This is the outer wall and carrying handle of a small underwater vehicle. One fits either side. Datum: x = 0 amidships, forward positive; height from the floor.

- M5 screws to a deck at height 159, x = 0, ±172 and ±222; to corner brackets at height 31, x = ±195 and ±217.
- Two thrusters, each on four M3 screws in a 19 mm square, centred at height 180, x = ±106.
- An M4 cross rod at (-255, 22); a 6 mm shackle pin at (-274, 55).
- Two water jets, 76 mm across, cross the plate at 45 degrees, centred at height 102, x = ±142 on the inner face and ±130 on the outer.
- The float beside it leaves finger room above height 207, for x within ±106.
- Loads: 350 N up on the handle; 350 N on the shackle, mostly inboard.
- Salt water. Case: 700 long, 300 high.
- 240 a year.

HDPE 12 mm thick floats slightly, can't corrode and is routed from sheet without a mould. Its edges are rounded to 3 mm from both faces for the hands.

The handle is a 136 x 26 mm slot under a bar 22 mm deep. With 350 N in the middle, the bending moment is 350 x 136 / 8 = 5,950 N mm, which gives about 7 MPa in the rounded section. The slot suits bare fingers better than thick gloves.

Two slanted windows, from height 50 to 142, let the jets out. At 45 degrees a jet is 107 mm wide on the plate. The forward window is 154 mm wide and clears it. The after one is shorter, which leaves a strut 25 mm wide ahead of the small stern opening, and it trims up to 7 mm off the jet's edge. The shackle's hole has 10.7 mm of material behind it.

All holes go straight through, so the same plate serves both sides.

The model, in CadQuery:

```python
"""Side plate. Lies flat: x toward the bow, y up."""

import cadquery as cq

CLEAR = {3: 3.4, 4: 4.5, 5: 5.5, 6: 6.6}
FLOAT_TOP, FLOAT_T = 233.0, 68.0
WELL_Y = 106.0
PLATE_T = 12.0
PLATE_EDGE_R = 3.0
PLATE_TOP, HANDLE_TOP = 230.0, 256.0
SIDE_OUTLINE = [(-288, 0, 14), (232, 0, 25), (294, 178, 50), (278, 219, 20), (200, PLATE_TOP, 100), (120, PLATE_TOP, 15),
                (88, HANDLE_TOP, 15), (-88, HANDLE_TOP, 15), (-120, PLATE_TOP, 15), (-288, PLATE_TOP, 46)]
WINDOW_TOP, WINDOW_SILL, WINDOW_R = 142.0, 50.0, 12.0
SIDE_WINDOWS = [[(246, WINDOW_TOP), (92, WINDOW_TOP), (46, WINDOW_SILL), (200, WINDOW_SILL)],
                [(60, WINDOW_TOP), (-60, WINDOW_TOP), (0, 28)],
                [(-92, WINDOW_TOP), (-204, WINDOW_TOP), (-172, WINDOW_SILL), (-46, WINDOW_SILL)],
                [(-230, WINDOW_TOP), (-270, WINDOW_TOP), (-262, 72), (-206, 72)]]
GRIP_L, GRIP_W, GRIP_Z = 136.0, 26.0, 221.0
DECK_T = 12.0
DECK_TOP = FLOAT_TOP - FLOAT_T
DECK_Z = DECK_TOP - DECK_T
DECK_SCREW_Y = (-222.0, -172.0, 0.0, 172.0, 222.0)
BOTTOM_Z = 1.0
BOTTOM_T = 10.0
BOTTOM_END = 226.0
BOTTOM_TOP = BOTTOM_Z + BOTTOM_T
ANGLE_L = 40.0
ANGLE_HOLE = 20.0
ANGLE_PITCH = 22.0
ANGLE_Y = BOTTOM_END - ANGLE_L / 2
ROD_Y = -255.0
ROD_Z = 22.0
EYE_Y, EYE_Z = -274.0, 55.0  # for the bridle's shackles
PAD_Z = -10.0
PAD_SQUARE = 19.0
VERTICAL_Z = 190.0
CORNERS = [(1, 1), (-1, 1), (-1, -1), (1, -1)]

PAD_HOLES = [(a * PAD_SQUARE / 2, PAD_Z + b * PAD_SQUARE / 2) for a, b in CORNERS]  # y and z on the thruster
SIDE_PAD_HOLES = [(end * WELL_Y + y, VERTICAL_Z + z) for end in (1, -1) for y, z in PAD_HOLES]
SIDE_DECK_HOLES = [(y, DECK_Z + DECK_T / 2) for y in DECK_SCREW_Y]
ANGLE_HOLES_Y = [end * ANGLE_Y + k * ANGLE_PITCH / 2 for end in (1, -1) for k in (1, -1)]
SIDE_ANGLE_HOLES = [(y, BOTTOM_TOP + ANGLE_HOLE) for y in ANGLE_HOLES_Y]
SIDE_HOLES = {CLEAR[3]: SIDE_PAD_HOLES, CLEAR[4]: [(ROD_Y, ROD_Z)], CLEAR[5]: SIDE_DECK_HOLES + SIDE_ANGLE_HOLES, CLEAR[6]: [(EYE_Y, EYE_Z)]}

part = cq.Workplane("XY").polyline([(x, y) for x, y, _ in SIDE_OUTLINE]).close().extrude(PLATE_T)
for x, y, radius in SIDE_OUTLINE:
    part = part.edges(cq.selectors.NearestToPointSelector((x, y, PLATE_T / 2))).fillet(radius)

for window in SIDE_WINDOWS:
    part = part.cut(cq.Workplane("XY").polyline(window).close().extrude(PLATE_T).edges("|Z").fillet(WINDOW_R))
part = part.cut(cq.Workplane("XY").center(0, GRIP_Z).slot2D(GRIP_L, GRIP_W).extrude(PLATE_T))

part = part.faces("|Z").edges().fillet(PLATE_EDGE_R)

for d, spots in SIDE_HOLES.items():
    part = part.cut(cq.Workplane("XY").pushPoints(spots).circle(d / 2).extrude(PLATE_T))

result = part
```
